- Job: drives a display turntable from a small geared stepper, four motor turns to one of the table.
- Shaft: 5 mm, with two flats 3 mm across over its last 6 mm. Datum: the step where the flats begin.
- Partner: an internal ring gear, module 1, 20 degrees, 80 teeth. Its tooth tips lie at radius 39.15 and its roots at 41.5; its tooth spaces are already 0.2 mm wide of nominal.
- Shaft and ring are 30 mm apart, with up to 0.3 mm of error.
- The ring's teeth start 0.4 mm above the datum. The turning table closes the space 7.4 mm above it.
- Torque 0.034 N·m at 10 rpm, indoors, unlubricated.
- 200 a year. It goes on by hand.

Four to one against 80 teeth means 20 teeth, and (80 - 20) / 2 gives the 30 mm centres at module 1.

The tooth force is only 0.034 N·m / 10 mm = 3.4 N, so printed PETG serves. It is printed flat, solid and in fine layers, which puts the tooth outline in the plane of the layers.

Printed centres wander, so the mesh is loose on purpose. The teeth are 0.2 mm thin, which with the ring's wide spaces makes 0.4 mm of backlash. The tips at radius 11 stay 0.5 mm off the ring's roots, and the pinion's own root at 8.6 clears the ring's tips by 0.55 mm.

The bore copies the shaft with 0.1 mm a side: 5.2 mm round, 3.2 mm across the flats, with a small lead-in below. At 6.8 mm high the pinion ends 0.6 mm under the table, which keeps it on its shaft without a screw.

CAD program (build123d, mm):

```python
"""Pinion."""

import math
from build123d import *

PUSH = 0.1
SHAFT_D = 5
FLATS = 3
MODULE = 1
PINION_TEETH = 20
BACKLASH = 0.4
PINION_H = 6.8


def polar(radius, degrees):
    return radius * math.cos(math.radians(degrees)), radius * math.sin(math.radians(degrees))


def gear_outline(teeth, root, tip, thicker):
    """Involute teeth of 20 degrees between two radii, one of them on +x."""
    pitch = MODULE * teeth / 2
    base = pitch * math.cos(math.radians(20))
    involute = lambda r: math.tan(math.acos(base / r)) - math.acos(base / r)
    half = lambda r: math.degrees((math.pi * MODULE / 2 + thicker) / (2 * pitch) + involute(pitch) - involute(max(r, base)))
    low, step = max(root, base), 360 / teeth
    with BuildSketch(mode=Mode.PRIVATE) as outline:
        with BuildLine():
            for k in range(teeth):
                for side in (-1, 1):
                    ThreePointArc(*[polar(r, k * step + side * half(r)) for r in (low, (low + tip) / 2, tip)])
                    if root < low:
                        Line(*[polar(r, k * step + side * half(low)) for r in (root, low)])
                ThreePointArc(*[polar(tip, k * step + side * half(tip)) for side in (-1, 0, 1)])
                ThreePointArc(*[polar(root, k * step + a) for a in (half(root), step / 2, step - half(root))])
        make_face()
    return outline.sketch


def shaft_socket(shift=0):
    """A push fit on the 28BYJ-48's shaft, keyed by its two flats; shift moves the play to the +y flat."""
    with BuildSketch(mode=Mode.PRIVATE) as socket:
        Circle(SHAFT_D / 2 + PUSH)
        with Locations((0, shift)):
            Rectangle(2 * SHAFT_D, FLATS + 2 * PUSH, mode=Mode.INTERSECT)
    return socket.sketch


pitch = MODULE * PINION_TEETH / 2
with BuildPart() as pinion:
    extrude(gear_outline(PINION_TEETH, pitch - 1.4 * MODULE, pitch + MODULE, -BACKLASH / 2), PINION_H)
    extrude(shaft_socket(), PINION_H, mode=Mode.SUBTRACT)
    chamfer(pinion.faces().sort_by(Axis.Z)[0].inner_wires()[0].edges(), 0.3)

result = pinion.part
```
